The left service door of a tracked machine's hood closes an opening of 628 × 694 mm flush with the 3 mm wall, against a frame behind it that is open over 568 × 634 mm; ten are needed a year. From the opening's centre, with x away from the hinges, the hinges are welded on at x = -313, y = ±230, a lock with an M22 body and a tongue reaching 42 mm must catch the frame, and the battery switch behind the door at x = 128, y = -260 has to be reached through a 190 × 100 mm grip tray with the door shut. A camera bracket covers x = 163 to 303 above y = 298, and the camera's 6 mm cable must pass inside through a grommet that needs a 24 mm hole in 3 mm sheet.

The door is a flat S235 sheet of 624 × 690 mm, laser-cut, with 2 mm of gap all round. At 3 mm it lies flush with the wall, weighs about 10 kg and can take welded hinges. It needs no folded rim, since the frame behind supports its edge when shut.

The lock's 22.5 mm hole is at x = 260, y = -260. The frame's inner edge is at 284, so the 42 mm tongue reaches 18 mm behind it.

A window of 190 × 100 mm for the grip tray is centred at x = 98, y = -260. It lies over the battery switch and beside the lock, so one hand turns the key while the other pulls.

The cable's 24 mm hole is at x = 40, y = 270, clear of both the camera bracket and the frame.

CAD program (CadQuery, mm):

```python
"""Camera door."""

import cadquery as cq

SKIN = 3
DOOR_SIZE = (624, 690)
DOOR_LOCK = (260, -260)
DOOR_GROMMET = (40, 270)
GRIP, GRIP_SIZE = (98, -260), (190, 100)
GROMMET_HOLE = 24


def make_door():
    window = (
        cq.Workplane("XY")
        .center(*GRIP)
        .box(*GRIP_SIZE, SKIN, centered=(True, True, False))
        .edges("|Z")
        .fillet(4)
    )
    return (
        cq.Workplane("XY")
        .box(*DOOR_SIZE, SKIN, centered=(True, True, False))
        .edges("|Z")
        .fillet(5)
        .cut(window)
        .faces(">Z")
        .workplane(origin=(0, 0, 0))
        .pushPoints([DOOR_LOCK])
        .hole(22.5)
    )


def make_camera_door():
    return (
        make_door()
        .faces(">Z")
        .workplane(origin=(0, 0, 0))
        .pushPoints([DOOR_GROMMET])
        .hole(GROMMET_HOLE)
    )


result = make_camera_door()
```
